A drone's outer wing slides onto the centre section on two tubes. This part must lock it there by itself and let go when a finger lifts it, with no more than 15 N.

Datum: the axis of a 2.2 mm tapping screw (head 4.2 mm) in the centre section, and the flat seat around it; x points outboard. The seat is 9.4 mm wide, begins at x −4.2 and ends at the joint, x 12. The wing carries a barb 4.4 mm wide. It ramps up from x 16, stands 1.4 mm above the seat's plane, and drops sheer at x 21 to a land 0.2 mm above that plane, which runs to x 24. The wing may come 0.3 mm further inboard.

Carried wing-down and shaken, the 0.4 kg wing pulls with about 12 N. It lives outdoors and is worked daily. Allow for 800 pieces a year.

A flat leaf spring does both jobs without a pivot. I use 0.6 mm stainless 301 strip, which is springy and doesn't rust: the blank is laser-cut, then bent once.

The leaf is 9 mm wide and runs from x −4 to 25. A window 5 mm wide, from x 15.6 to 21.15, drops over the barb. The bar beyond it catches the sheer face with 0.15 mm of clearance, and the wing's 0.3 mm of free travel adds to that. The land holds the leaf up by 0.2 mm, so it is preloaded and doesn't rattle.

The end is turned up by 35° into a 4 mm tab with rounded corners for the fingertip. Clearing the barb takes about 10 N there. The two strips beside the window are the weakest section: 10 N × 12.4 mm over 0.24 mm³ is about 520 MPa, within what hard 301 springs back from.

The model, in build123d:

```python
"""Wing catch. A leaf with a window for the barb, and a tab to lift it by. x from its screw."""

from build123d import *

CUT = Mode.SUBTRACT
CATCH_X = (281, 310)
CATCH_W = 9
CATCH_T = 0.6
CATCH_SCREW_X, BARB_X = 285, (301, 306)
CATCH_LIFT = 35
CATCH_BEND = 2.5
CATCH_TAB = 4
CATCH_R = 2
CATCH_WINDOW = (BARB_X[0] - 0.4 - CATCH_SCREW_X, BARB_X[1] + 0.15 - CATCH_SCREW_X)


def block(x, y, z):
    return Solid.make_box(x[1] - x[0], y[1] - y[0], z[1] - z[0], Plane((x[0], y[0], z[0])))


def about(middle, size):
    return middle - size / 2, middle + size / 2


start, end = (x - CATCH_SCREW_X for x in CATCH_X)
with BuildPart() as catch:
    with BuildSketch(Plane.XZ):
        with BuildLine():
            flat = Line((start, CATCH_T), (end, CATCH_T))
            bend = JernArc(flat @ 1, (1, 0), CATCH_BEND, CATCH_LIFT)
            tab = PolarLine(bend @ 1, CATCH_TAB, CATCH_LIFT)
            under = Line((start, 0), (end, 0))
            outer = JernArc(under @ 1, (1, 0), CATCH_BEND + CATCH_T, CATCH_LIFT)
            tip = PolarLine(outer @ 1, CATCH_TAB, CATCH_LIFT)
            Line(tab @ 1, tip @ 1)
            Line(flat @ 0, under @ 0)
        make_face()
    extrude(amount=CATCH_W / 2, both=True)
    fillet(catch.edges().filter_by(Plane.XZ).filter_by(lambda edge: edge.length < 2 * CATCH_T).group_by(Axis.X)[-1], CATCH_R)
    Cylinder(1.2, 2, mode=CUT)
    add(block(CATCH_WINDOW, about(0, 5), (-1, 1)), mode=CUT)

result = catch.part
```
